Design the lamination for the stator of a six-pole servo motor, to be stacked 170 long and welded along its outside. We need about a million a year.

All sizes are about the motor's axis. The housing grips the stack at 120 across. The rotor turns inside at 75 across and needs 0.75 of air all round. Its own laminations, up to 70.4 across, should come from the same strip.

There are 18 slots. Each takes 45 wires of 1.09 over the enamel, drawn in along the axis, inside a 0.25 liner and behind a 0.5 wedge. The magnets give 0.7 T in the air gap and 3.95 mWb a pole, at 150 Hz. The weld seams must not stand proud of the 120 circle.

A million a year calls for a progressive die, in 0.5 electrical steel that comes varnished. The 76.5 bore gives the air gap and leaves a 3 mm ring round the rotor's lamination, which drops out of the middle first.

The slots widen by 10° a side from 7 wide, so the teeth stay parallel at 6.8. A tooth gathers a pitch of 13.35, and carries 0.7 x 13.35 / 6.8 = 1.4 T. Behind the slots about 8.8 of yoke is left. Half a pole's flux gives 1.975 mWb / (8.8 x 170 mm²) = 1.3 T there. Both stay below saturation.

The slot runs from 39.5 to 51 from the axis. Inside liner and wedge the wires fill about half of it, which leaves room to draw them in. The mouth is 2.5 wide. Six notches of radius 2.5 sink the welds, and lie behind teeth, where the yoke is deepest. Even so, only 7.6 is left between a notch and the nearest slot corner. This is the yoke's narrowest place, and carries 1.975 mWb / (7.6 x 170 mm²) = 1.5 T, still below saturation.

CAD program (CadQuery, mm):

```python
"""Stator sheet."""

from math import radians, tan
import cadquery as cq

SHEET = 0.5
STATOR_D, STATOR_BORE, SLOTS, SLOT_MOUTH = 120, 76.5, 18, 2.5
SLOT_TOP, SLOT_BOTTOM, SLOT_TOP_WIDE, SLOT_R = 39.5, 51, 7, 1.25
SLOT_PITCH = 360 / SLOTS
WELD_NOTCHES, WELD_NOTCH_D = 6, 5


def slope(angle):
    return tan(radians(angle))


def slot_half_width(x):
    """The slot widens so that the teeth stay parallel."""
    return SLOT_TOP_WIDE / 2 + (x - SLOT_TOP) * slope(SLOT_PITCH / 2)


def slot_outline():
    half = [
        (STATOR_BORE / 2 - 1, SLOT_MOUTH / 2),
        (SLOT_TOP, SLOT_MOUTH / 2),
        (SLOT_TOP, SLOT_TOP_WIDE / 2),
        (SLOT_BOTTOM, slot_half_width(SLOT_BOTTOM)),
    ]
    return half + [(x, -y) for x, y in reversed(half)]


slot = (
    cq.Workplane("XY")
    .polyline(slot_outline())
    .close()
    .extrude(SHEET)
    .edges("|Z and >X")
    .fillet(SLOT_R)
)
slots = (
    cq.Workplane("XY")
    .polarArray(0, 0, 360, SLOTS)
    .eachpoint(lambda loc: slot.val().moved(loc))
)

sheet = (
    cq.Workplane("XY")
    .circle(STATOR_D / 2)
    .circle(STATOR_BORE / 2)
    .extrude(SHEET)
    .cut(slots)
)

# the stack's welds lie in these
notches = (
    cq.Workplane("XY")
    .polarArray(STATOR_D / 2, SLOT_PITCH / 2, 360, WELD_NOTCHES)
    .circle(WELD_NOTCH_D / 2)
    .extrude(SHEET)
)

result = sheet.cut(notches)
```
